Design the lever through which a tension spring turns the steering of a pallet wrapping vehicle; 200 are needed a year. It sits on top of a 30 mm kingpin that has two flats, 24 mm apart and 12 mm high, parallel to the lever, and a washer with an M10 bolt clamps it from above; the bearing housing ends 1 mm below the flats. The spring hooks over a 12 mm shoulder screw with an M10 thread 16 mm long, 90 mm from the kingpin's axis, and pulls with up to 840 N and 55 N m, always in the same sense of rotation.

The torque has to pass through two short flats, so thickness matters more here than bending strength. I choose 12.7 mm S235 plate, laser cut, tapped and zinc plated. It stands 0.7 mm above the kingpin's end, so the washer clamps the lever and not the pin.

On flats 18 mm wide, 55 N m gives a peak pressure of about 85 MPa, which S235 bears. The opening has 0.2 mm of play and needs no fitting; since the spring pulls one way only, the play never shows in the steering.

The hub is 56 mm across and tapers to a 26 mm end round the M10 thread, which runs through the full plate. Where the arm leaves the hub it is 34 mm wide, and bending in the lever's plane is only about 17 MPa there.

The model, in build123d:

```python
"""Steering lever."""

from build123d import *

ARM_T = 12.7
PLAY = 0.2
KINGPIN_D = 30
LEVER_L = 90
LEVER_HUB_D = 56
LEVER_END_D = 26
KINGPIN_FLATS = 24


def holes(d, points):
    with Locations(*points):
        Circle(d / 2, mode=Mode.SUBTRACT)


with BuildPart() as lever:
    with BuildSketch():
        Circle(LEVER_HUB_D / 2)
        with Locations((0, LEVER_L)):
            Circle(LEVER_END_D / 2)
        Polygon((-LEVER_HUB_D / 3, 0), (LEVER_HUB_D / 3, 0), (LEVER_END_D / 2, LEVER_L), (-LEVER_END_D / 2, LEVER_L), align=None)
        holes(10, [(0, LEVER_L)])
    extrude(amount=ARM_T)
    with BuildSketch():
        Circle((KINGPIN_D + PLAY) / 2)
        Rectangle(KINGPIN_FLATS + PLAY, LEVER_HUB_D, mode=Mode.INTERSECT)
    extrude(amount=ARM_T, mode=Mode.SUBTRACT)

result = lever.part
```
